This is the inner half of a toy robot's left shoe, which encloses a gearbox and rolls on wheels. Positions: rearward of the ankle axis/above the floor; d from the seam, mm.

- Outer half: 2.3 mm screws from this side at −34.5/6.6, 37.1/22.6 and −9/24.4. The first two also clamp gearbox lugs that reach d 1.3; at the third a 5 mm boss enters 1. Pins 1.5 x 1.8 at −35.9/17 and 44.1/14.5.
- Leg: a 5.7 pin at 0/24 enters as far as d 13.5; its shoulder stands at d 18.2.
- Drive wheel: 20 across, 29.5/10, d 9–13.
- Idler: 12 across, −16/6, d 12–15.2, on a 2 mm pin that the gearbox holds from d 10.1 to 11.8 and that ends at d 18.1; up to 27 N.
- A link, 3 thick, and two leads leave through the top, from −1 to 18, within d 3.
- Black; 100,000 a year.

Ankle, idler and screws all run square to the seam, so this half draws straight off its core with every hole in line. It is black ABS with 1.5 mm walls, and the sole stands 1.1 above the floor.

The ankle pin turns in an 8.6 mm boss, bored 5.85 and drafted like the pin, so the play stays at 0.15 along its length. The idler's pin ends in a blind boss with a 2.05 hole. The gearbox holds the pin's other end. The middles of the two holds lie 5.8 apart and the wheel's middle 2.65 from the gearbox's, so this boss takes 27 x 2.65/5.8 = 12.3 N; on 2 x 2.7 mm that is 2.3 MPa.

Toe and heel tubes stop 1.3 short of the seam, so their screws clamp the gearbox lugs as they close the shoe. The third tube reaches the seam and takes the boss. All three heads sit in 5 mm wells.

The sole is open only at the wheels, each time from the seam outward: 15.2 long and as far as d 13.5 for the driven one, 11.6 long and as far as d 15.5 for the idler. An opening in the top passes link and leads.

CAD program (CadQuery, mm):

```python
"""Shoe inner left. The seam is x = 0, and d runs toward -x; y runs rearward, with the ankle axis at y = -5.5; z = 0 is the floor."""

import math
import cadquery as cq

ANKLE = (-5.5, 24)
WALL = 1.5
DRAFT, SKIN_DRAFT = 0.6, 1
LEG_PLAY = 0.15
PIN_PLAY = 0.1
RIM_PIN_D, RIM_PIN_L, RIM_BOSS_D = 1.5, 1.8, 3.4
SHOE_PINS = [(-41.4, 17), (38.6, 14.5)]
CLEAR_D = 2.6
BOSS_D = 5
WELL_D, TUBE_D, FLOOR, SPIGOT = 5, 7.4, 1.5, 1  # a screw well, its tube and floor, and how far the boss enters the tube
SEAT = FLOOR + SPIGOT  # depth of a head whose tube ends at the seam
ANKLE_PIN_D, ANKLE_HUB_D, ANKLE_HUB_X = 5.7, 8.6, (13, 18)
SOLE_Z = 1.1
SHOE_ROWS = [(SOLE_Z, -41.8, 38.4, 18, 3.6, 3), (2.8, -44.4, 40, 18.9, 3.6, 2.8), (6, -45.4, 40.4, 19.2, 3.6, 2.8), (12, -45.4, 40.4, 19.1, 3.6, 2.8), (17, -43.6, 39.9, 18.1, 3.5, 2.7), (21, -39.8, 38.8, 16.7, 3.3, 2.7),
             (24.5, -33, 36.8, 14.8, 3.1, 2.7), (27.5, -23.6, 33.4, 12.2, 3, 2.7), (29.7, -14.4, 28, 8.4, 3, 2.8), (30.6, -8, 21, 4.4, 3, 2.9)]  # the toe has a fullness of its own
WELT = [(-55, 3), (48, 3), (48, 16.5), (16, 16.5, 3), (12, 10.5, 1.5), (-12.6, 10.5, 1.5), (-17, 19.4, 1.5), (-27, 14.4, 30), (-55, 14.4)]  # it steps down under the leg's flap
TOE_SCREW, HEEL_SCREW, INSTEP_SCREW = (-40, 6.6), (31.6, 22.6), (-14.5, 24.4)
SHAFT_D = 2
WHEEL_D = 20
WHEEL_X = (9, 13)
IDLER_D, IDLER_X, IDLER_PIN_L, IDLER_PIN_X = 12, (12, 15.2), 8, 10.1
AXLE = (24, WHEEL_D / 2)
IDLER = (-21.5, IDLER_D / 2)
CASE_LUG = 1.3


def tan(degrees):
    return math.tan(math.radians(degrees))


def polar(radius, degrees):
    return radius * math.cos(math.radians(degrees)), radius * math.sin(math.radians(degrees))


def spot(across, up, depth):
    return cq.Vector(-depth, across, up)


def rect(a0, a1, z0, z1):
    return [(a0, z0), (a1, z0), (a1, z1), (a0, z1)]


def grown(points, by):
    """The outline moved outward."""
    area = sum(p[0] * q[1] - q[0] * p[1] for p, q in zip(points, points[1:] + points[:1]))
    out = []
    for before, p, after in zip(points[-1:] + points, points, points[1:] + points[:1]):
        a, b = (cq.Vector(v[1] - u[1], u[0] - v[0]).normalized() for u, v in ((before, p), (p, after)))
        shift = (a + b) * (math.copysign(1, area) * by / (1 + a.dot(b)))
        out.append((p[0] + shift.x, p[1] + shift.y, *p[2:]))
    return out


def outline(points, depth):
    """A polygon whose third numbers round its corners."""
    corners = [cq.Vector(p[0], p[1]) for p in points]
    wire = cq.Workplane("YZ", origin=(-depth, 0, 0))
    for i, (at, p) in enumerate(zip(corners, points)):
        before, after = corners[i - 1], corners[(i + 1) % len(corners)]
        radius = p[2] if len(p) > 2 else 0
        a, b = (before - at).normalized(), (after - at).normalized()
        angle = a.getAngle(b) / 2
        reach = min(radius / math.tan(angle), 0.48 * (before - at).Length, 0.48 * (after - at).Length)
        start = at + a * reach
        wire = wire.lineTo(start.x, start.y) if i else wire.moveTo(start.x, start.y)
        if radius:
            sag = reach * (1 - math.sin(angle)) / math.cos(angle)
            wire = wire.threePointArc(at + (a + b).normalized() * sag, at + b * reach)
    return wire.close().val()


def slab(points, start, end, draft=DRAFT):
    """A pad, rib or pocket: the outline at depth start, narrowing by the draft toward depth end."""
    return cq.Solid.makeLoft([outline(points, start), outline(grown(points, -abs(end - start) * tan(draft)), end)], True)


def peg(at, diameter, start, end, draft=DRAFT):
    """A boss, pin or hole: that diameter at depth start, narrowing by the draft toward depth end."""
    length = abs(end - start)
    base, way = spot(*at, start), cq.Vector(start - end, 0, 0).normalized()
    if not draft:
        return cq.Solid.makeCylinder(diameter / 2, length, base, way)
    return cq.Solid.makeCone(diameter / 2, diameter / 2 - length * tan(draft), length, base, way)


def row_curve(rows, count=300):
    """Rows at even steps, on curves that pass through the given ones and never overshoot them."""
    steps = [math.hypot(b[0] - a[0], max(abs(v - u) for u, v in zip(a[1:4], b[1:4]))) for a, b in zip(rows, rows[1:])]
    rates = [[(v - u) / h for u, v in zip(a, b)] for a, b, h in zip(rows, rows[1:], steps)]
    slopes = [rates[0], *([2 * p * q / (p + q) if p * q > 0 else 0 for p, q in zip(a, b)] for a, b in zip(rates, rates[1:])), rates[-1]]
    out = []
    for i in range(count + 1):
        s, k = i * sum(steps) / count, 0
        while k < len(steps) - 1 and s > steps[k]:
            s, k = s - steps[k], k + 1
        t, h = s / steps[k], steps[k]
        out.append([(1 + 2 * t) * (1 - t) ** 2 * a + t * (1 - t) ** 2 * h * p + t * t * (3 - 2 * t) * b + t * t * (t - 1) * h * q for a, b, p, q in zip(rows[k], rows[k + 1], slopes[k], slopes[k + 1])])
    return out


def skin(rows, grow=0):
    """Half of a sculpted body, lofted through rows (up, from, to, depth, fullness); grow moves its surface outward, or inward if negative."""
    fine = row_curve(rows)
    low, high = rows[0][0], rows[-1][0]
    middle, rise = (low + high) / 2, (high - low) / 2
    curves = []
    for row in fine[::15]:
        level = (row[0] - middle) / rise
        up = row[0] + level * grow * (0.9 if grow > 0 else 1)
        near = [(r, math.sqrt(max(grow ** 2 - (r[0] - up) ** 2, 0))) for r in fine if abs(r[0] - up) <= abs(grow)] or [(row, abs(grow))]

        def edge(k, way):
            return way * (max(way * r[k] + t for r, t in near) if grow > 0 else min(way * r[k] - t for r, t in near))

        a0, a1, depth = edge(1, -1), edge(2, 1), edge(3, 1)
        lean = depth * tan(SKIN_DRAFT)
        points = []
        for k in range(17):
            c, s = polar(1, 180 * k / 16)
            n = row[4] if c > 0 else row[-1]
            r = (abs(c) ** n + abs(s) ** n) ** (-1 / n)
            points.append(spot((a0 + a1) / 2 + ((a1 - a0) / 2 - lean * r * s) * r * c, up - level * lean * r * s * 0.6, depth * r * s if 0 < k < 16 else 0))
        ways = [spot(-lean, -way * level * lean * 0.6, way * depth) * (math.pi / 16) for way in (1, -1)]
        curves.append(cq.Wire.assembleEdges([cq.Edge.makeSpline(points, tangents=ways, parameters=list(range(17)), scale=False)]))
    surface = next(f for f in cq.Solid.makeLoft(curves).Faces() if f.geomType() == "BSPLINE")
    ends = [e for e in surface.Edges() if abs(e.positionAt(0.5).x) > 0.01]
    rails = [e for e in surface.Edges() if abs(e.positionAt(0.5).x) <= 0.01]
    chords = [cq.Edge.makeLine(e.startPoint(), e.endPoint()) for e in ends]
    loops = [rails + chords, *([e, c] for e, c in zip(ends, chords))]
    caps = [cq.Face.makeFromWires(cq.Wire.assembleEdges(loop)) for loop in loops]
    return cq.Solid.makeSolid(cq.Shell.makeShell([surface, *caps])).fix()


def bevelled(plate, size):
    """The plate with a chamfer round its outer face."""
    top = max((f for f in plate.Faces() if f.normalAt().x < -0.03), key=lambda f: f.Area())
    return plate.chamfer(size, None, [e for e in top.Edges() if e.positionAt(0.5).x < -0.01])


def raised(rows, points, height, bevel):
    """A plate that follows the skin."""
    return bevelled(skin(rows, height).intersect(slab(points, -1, 45)).Solids()[0], bevel)


def tube(at, seat, reach=45, spigot=SPIGOT):
    return peg(at, TUBE_D, seat - FLOOR - spigot, reach, -DRAFT)


def well(at, seat, spigot=SPIGOT):
    joint = seat - FLOOR
    holes = [peg(at, WELL_D, seat, 50, -DRAFT), peg(at, CLEAR_D, joint - 2, seat + 1, 0)]
    return holes + ([peg(at, BOSS_D + 0.15, joint, joint - spigot - 0.5, -3)] if spigot else [])


def rim_bosses(places):
    return [peg(at, RIM_BOSS_D, -1, 45, -1) for at in places]


def rim_sockets(places):
    """The sockets that the outer half's tapered pins enter."""
    return [peg(at, RIM_PIN_D + PIN_PLAY, 0, RIM_PIN_L + 0.2, 2) for at in places]


def shoe_outside():
    shoe = skin(SHOE_ROWS).fuse(raised(SHOE_ROWS, WELT, 0.6, 0.45)).clean()
    return shoe.fuse(*[peg((y, IDLER[1]), 2.6, 20.3, 18.5, -30) for y in (IDLER[0], AXLE[0])]).clean()


def shoe_windows():
    # Openings for the wheels, the idlers, and the link and leads
    windows = [(rect(AXLE[0] - 7.6, AXLE[0] + 7.6, -12, 3.4), WHEEL_X[1] + 0.5), (rect(IDLER[0] - 5.8, IDLER[0] + 5.8, -12, 3.4), IDLER_X[1] + 0.3), (rect(-7, 13.5, 28, 45), 4)]
    return [slab(points, -1, depth) for points, depth in windows]


def shoe_shell(inside):
    tip, face = ANKLE_HUB_X
    toe_rib = slab(rect(-50, TOE_SCREW[0], 2, TOE_SCREW[1] + 1), CASE_LUG + 0.2, 20, -DRAFT)
    cavity = skin(SHOE_ROWS, -WALL).cut(
        toe_rib,
        peg(ANKLE, ANKLE_HUB_D - 0.2, tip - 2, 25, -DRAFT),
        peg(IDLER, 4.6, IDLER_X[1] + 0.2, 25, -DRAFT),
        *inside,
        *rim_bosses(SHOE_PINS),
    )
    shell = shoe_outside().fuse(peg(ANKLE, ANKLE_HUB_D, face, 9, -DRAFT)).clean()
    shell = shell.cut(*cavity.Solids()).clean()
    shell = shell.cut(*rim_sockets(SHOE_PINS)).clean()
    shell = shell.cut(*shoe_windows()).clean()
    return shell.cut(
        peg(ANKLE, ANKLE_PIN_D + LEG_PLAY, face + 2, 8),
        peg(IDLER, SHAFT_D + 0.05, 15, IDLER_PIN_X + IDLER_PIN_L + 0.05, 0),
    ).clean()


SHOE_SEAT = CASE_LUG + FLOOR  # toe and heel screws clamp the gear case's lugs


def make_shoe_inner_left():
    shell = shoe_shell([tube(TOE_SCREW, SHOE_SEAT, spigot=0), tube(HEEL_SCREW, SHOE_SEAT, spigot=0), tube(INSTEP_SCREW, SEAT)])
    shell = shell.cut(*well(TOE_SCREW, SHOE_SEAT, 0), *well(HEEL_SCREW, SHOE_SEAT, 0), *well(INSTEP_SCREW, SEAT)).clean()
    return cq.Workplane(obj=shell)


result = make_shoe_inner_left()
```
